Please raise a lidar above the flat top of a boat's mast. Datum: the bracket's middle, x across, y forward.

The mast top is 4 mm plate, 260 wide, running from 120 behind the datum to 140 ahead. It offers four holes for M4 screws at x ±120, y ±80. A camera hangs under it, and the heads of its four M5 screws stand 5 high on a 70 circle about y -25. A cable comes up at y 55.

The lidar is 120 square and weighs 1 kg with its shade. It has M4 threads in its base at x ±40, y -20 and 60, and a plug underneath at y 55. Its screws go in from below.

It must look level and sit firm in wind and rain. 20 a year.

Everything awkward is underneath: the lidar's screws and plug, the camera's screw heads, the cable. So the bracket is a bridge, open at front and back. It is a top-hat shape folded from 3 mm 5052-H32, 50 mm high and 220 mm long. That leaves 47 mm under the top for a short key and for the cable's bend.

The feet reach the mast's full width of 260 mm, which puts the M4 screws at ±120 on flat metal, clear of the folds. The legs stand 207 mm apart outside, well away from the camera's screws.

Laser cutting makes the eight 4.5 mm holes and a 20 mm hole for the plug before four folds of 90°. Parallel feet and top keep the lidar level.

It is painted and screwed down, not welded, so that the lidar can be wired on the bench and the camera's screws can still be reached.

The part in CadQuery (millimetres):

```python
"""Lidar bracket."""

import cadquery as cq

SKIN = 3
BEND_R = {SKIN: 4}
CLEAR = {3: 3.4, 4: 4.5, 5: 5.5, 6: 6.6, 8: 9, 10: 11, 12: 13}
MAST_X = 130
STEP_X, STEP_Y, STEP_L, STEP_H = 105, 4265, 220, 50
STEP_SCREWS = [(x, y) for x in (120, -120) for y in (-80, 80)]
LIDAR_Y = 4285
LIDAR_SCREWS = [(x, y) for x in (40, -40) for y in (40, -40)]
LIDAR_PLUG_Y = 4320


def mirrored(half):
    return [*half, *((-x, y) for x, y in reversed(half))]


# Top-hat section that stands on z = 0
web_out = STEP_X - SKIN / 2
web_in = web_out - SKIN
outside = mirrored([(MAST_X, 0), (MAST_X, SKIN), (web_out, SKIN), (web_out, STEP_H)])
inside = mirrored([(-web_in, 0), (-web_in, STEP_H - SKIN)])

part = cq.Workplane("XZ").polyline(outside + inside).close().extrude(STEP_L / 2, both=True)

# Inner, then outer radii of the bends
part = (
    part.edges("|Y")
    .filter(lambda e: abs(e.Center().x) < STEP_X and SKIN / 2 < e.Center().z < STEP_H - SKIN / 2)
    .fillet(BEND_R[SKIN])
)
part = (
    part.edges("|Y")
    .filter(lambda e: abs(e.Center().x) < STEP_X and not SKIN / 2 < e.Center().z < STEP_H - SKIN / 2)
    .fillet(BEND_R[SKIN] + SKIN)
)

# Screw holes and the hole for the plug
result = (
    part.copyWorkplane(cq.Workplane("XY", origin=(0, 0, STEP_H)))
    .pushPoints(STEP_SCREWS + [(x, y + LIDAR_Y - STEP_Y) for x, y in LIDAR_SCREWS])
    .hole(CLEAR[4])
    .pushPoints([(0, LIDAR_PLUG_Y - STEP_Y)])
    .hole(20)
)
```
